A white cosmetic cover closes the back of a prosthetic hand over its black inner shell and hides the shell's screws. x is negative from the wrist seam toward the fingers, y points out of the back, z runs across.

1. The hand beneath is 62 mm wide at the wrist and 80 mm at x = −60. Its back stands at y = 28, 19, 12.5 and 3 at x = 0, −22, −60 and −92.
2. Inside the hand's side walls run ledges with their undersides at y = −1.5. Their inner faces lie at z = ±33.2 near x = −16.5 and ±34.8 near x = −42. The shell has openings 6.6 mm long above both places. Shell and palm meet at y = 4.
3. A 14 mm push button at x = −42, z = 0 rises to y = 17.8 and must stay easy to find.
4. The hand with its cover may be 95 mm wide.
5. The cover comes off by hand for service, with no visible fixings, and survives many removals.
6. 200 a year.

No visible fixings and removal by hand lead to snap hooks, and PA12 bends often without cracking. At 200 a year sintering needs no mould for the curved shell and its undercut hooks. The outer face lies down in the build, then is sanded and painted white.

The plate follows the hand at 0.3 mm distance and is 2 mm thick, so the hand grows to about 85 mm. Its sides wrap past the joint between shell and palm and hide it. The outer edge is rounded to 1.2 mm.

Four hooks, 6 mm wide and 1.6 mm thick, pass through the shell's openings. Their 0.9 mm barbs catch about 0.7 mm under the ledges. Each barb slopes on both sides, so the plate pushes on and also pulls off; I expect about 25 N, to be tested.

The button's hole is 14.5 mm. The button's flat top stands about 0.5 mm above the plate at its middle. As the back slopes, it stands about 1.5 mm proud on the side toward the fingers and lies about 0.8 mm below the plate on the side toward the wrist. A finger finds it by the proud edge.

The part in CadQuery (millimetres):

```python
"""Back plate."""

import math
import cadquery as cq

PALM = [(-92, -14, 3, -38, 39, 4), (-80, -16.5, 7.5, -39.5, 40, 3.8), (-60, -19.5, 12.5, -40, 40, 3.3), (-42, -23.5, 15, -40, 39.5, 2.9),
        (-22, -26.5, 19, -40, 38.5, 2.6), (-14, -27.5, 22, -38, 37, 2.4), (-7, -28, 25.5, -34.5, 34.5, 2.15), (0, -28, 28, -31, 31, 2), (3, -28, 28.5, -30.6, 30.6, 2)]
PALM_RIM = 4
PLATE_GAP = 0.3
PLATE_THICK = 2
PLATE_ROUND = 1.2
PLATE_SIDE = [(2, 40), (2, -6.5), (-18, -4.5), (-46, -5), (-62, -8.5), (-74, -6.5), (-83, 1), (-88, 12), (-88, 40)]
HOOKS = ((-16.5, 31.4), (-42, 33))
HOOK_WIDTH = 6
HOOK_THICK = 1.6
HOOK_CATCH = -1.5
HOOK_BARB = 0.9
BUTTON_X = -42
BUTTON_D = 14


def polar(radius, angle):
    return radius * math.cos(math.radians(angle)), radius * math.sin(math.radians(angle))


def between(rows, x):
    """The row at x, on smooth curves that pass through all rows and never overshoot them."""
    k = max([i for i in range(len(rows) - 1) if rows[i][0] <= x], default=0)
    rate = lambda i: [(v - u) / (rows[i + 1][0] - rows[i][0]) for u, v in zip(rows[i], rows[i + 1])]
    slope = lambda i: [2 * p * q / (p + q) if p * q > 0 else 0 for p, q in zip(rate(max(i - 1, 0)), rate(min(i, len(rows) - 2)))]
    h = rows[k + 1][0] - rows[k][0]
    t = (x - rows[k][0]) / h
    return [(1 + 2 * t) * (1 - t) ** 2 * a + t * (1 - t) ** 2 * h * p + t * t * (3 - 2 * t) * b + t * t * (t - 1) * h * q
            for a, b, p, q in zip(rows[k], rows[k + 1], slope(k), slope(k + 1))][1:]


def spread(a, b, count):
    return [a + (b - a) * i / (count - 1) for i in range(count)]


def skin(rows, wall=0, count=16):
    """A smooth solid along x through the rows; with wall, the solid that lies so far inside it."""
    run = [0]
    for a, b in zip(rows, rows[1:]):
        run.append(run[-1] + math.hypot(b[0] - a[0], max(abs(v - u) for u, v in zip(a[1:5], b[1:5]))))
    table, wires = [(s, *row) for s, row in zip(run, rows)], []
    for s in spread(0, run[-1], count):
        (x, *sides, n), ahead = between(table, s), between(table, s + 0.01)
        y0, y1, z0, z1 = (v + way * wall * min(math.hypot(1, (w - v) / (ahead[0] - x)), 1.3) for v, w, way in zip(sides, ahead[1:5], (1, -1, 1, -1)))
        points = []
        for k in range(24):
            c, d = polar(1, 15 * k - 90)
            r = (abs(c) ** n + abs(d) ** n) ** (-1 / n)
            points.append(cq.Vector(x, (y0 + y1 + (y1 - y0) * r * c) / 2, (z0 + z1 + (z1 - z0) * r * d) / 2))
        wires.append(cq.Wire.assembleEdges([cq.Edge.makeSpline(points, periodic=True, parameters=list(range(25)))]))
    return cq.Workplane(obj=cq.Solid.makeLoft(wires))


SIDES = (-1, 1)

stems = (
    cq.Workplane("XZ", origin=(0, HOOK_CATCH, 0))
    .pushPoints([(x, side * (z + HOOK_THICK / 2)) for x, z in HOOKS for side in SIDES])
    .rect(HOOK_WIDTH, HOOK_THICK)
    .extrude(-(30 - HOOK_CATCH))
)
room = skin(PALM, -PLATE_GAP).cut(stems)

side_view = (
    cq.Workplane("XY", origin=(0, 0, -50))
    .polyline(PLATE_SIDE)
    .close()
    .extrude(100)
    .edges("|Z")
    .fillet(4)
)
plate = skin(PALM, -PLATE_GAP - PLATE_THICK).intersect(side_view)
plate = plate.faces("%BSPLINE").sort(lambda f: f.Area())[-1].edges().fillet(PLATE_ROUND)
plate = plate.cut(room)

for x, z in HOOKS:  # ramps both ways: the plate pulls off with about 25 N
    for side in SIDES:
        hook = (
            cq.Workplane("YZ", origin=(x - HOOK_WIDTH / 2, 0, side * z))
            .polyline([(PALM_RIM, 0), (PALM_RIM, side * HOOK_THICK), (HOOK_CATCH, side * HOOK_THICK), (HOOK_CATCH - 0.7, side * (HOOK_THICK + HOOK_BARB)),
                       (HOOK_CATCH - 1.2, side * (HOOK_THICK + HOOK_BARB)), (HOOK_CATCH - 3.6, side * 1), (HOOK_CATCH - 3.6, 0)])
            .close()
            .extrude(HOOK_WIDTH)
        )
        plate = plate.union(hook)

button = cq.Workplane("XZ", origin=(BUTTON_X, 0, 0)).circle((BUTTON_D + 0.5) / 2).extrude(-30)
result = plate.cut(button)
```
